- Grips 19 loose leads and air tubes in a robot's shoulder without cutting into them.
- Packed tight, the leads measure about 17.8 mm across. Their middle runs 18 mm above a flat metal seat.
- A steel saddle goes over the liner: 28 mm wide and 30.5 mm high inside, 12 mm long, top corners of radius 5.
- The leads are twisted on one side as the shoulder swings 225°, and on the other as the waist turns ±170°; none of that may pass through.
- Grease from the leads' braid reaches it.
- It goes on to the finished harness, whose leads already have their plugs and lugs.
- 400 a year.

Grip has to come from pressure spread over every lead, so the liner is a block of soft rubber that fills the saddle. NBR stands the grease. The outline is constant, so it is cut from 12 mm sheet with no mould.

It is 28 mm wide, like the saddle, but 31.5 mm high. The saddle therefore squeezes it by 1 mm when screwed down. The bore is 17.3 mm, half a millimetre under the packed bundle, and presses on the leads as well.

The bore's centre lies 18 mm above the base, in line with the leads, so they are not bent at the clamp. That leaves 5.3 mm of rubber at the sides and 4.8 mm above. The top corners have the saddle's radius of 5 mm, and the bottom ones are rounded by 1 mm.

A closed ring can't go on to the finished harness, because the plugs and lugs don't pass its bore. The liner therefore has a knife slit from the bore straight out to one side, 18 mm above the base, through the 5.3 mm of rubber there and over the full 12 mm of length. The leads go in through the slit one by one, and the saddle's squeeze presses it shut. The knife takes no rubber away; the program draws the slit 0.1 mm wide only to show it.

CAD program (CadQuery, mm):

```python
"""Shoulder clamp liner, lying flat: y is the height above the metal seat, and z runs along the leads."""

import cadquery as cq

CLAMP_WIDE = 28
CLAMP_HIGH = 30.5
CLAMP_LONG = 12
CLAMP_MIDDLE = 18
SHOULDER_LINER_BORE, LINER_SQUEEZE = 17.3, 1
CLAMP_CROWN = 5
CLAMP_FOOT = 1
SLIT_DRAWN = 0.1  # wide, only to show it: the slit is cut with a knife, which takes no rubber away

liner = (
    cq.Workplane("XY")
    .rect(CLAMP_WIDE, CLAMP_HIGH + LINER_SQUEEZE, centered=(True, False))
    .extrude(CLAMP_LONG)
    .edges("|Z and <Y")
    .fillet(CLAMP_FOOT)
    .edges("|Z and >Y")
    .fillet(CLAMP_CROWN)
)

bore = cq.Workplane("XY", origin=(0, CLAMP_MIDDLE, 0)).circle(SHOULDER_LINER_BORE / 2).extrude(CLAMP_LONG)

# from the bore out through one side, to let the leads in
slit = (
    cq.Workplane("XY", origin=(0, CLAMP_MIDDLE, 0))
    .rect(CLAMP_WIDE / 2 + 1, SLIT_DRAWN, centered=(False, True))
    .extrude(CLAMP_LONG)
)

result = liner.cut(bore).cut(slit)
```
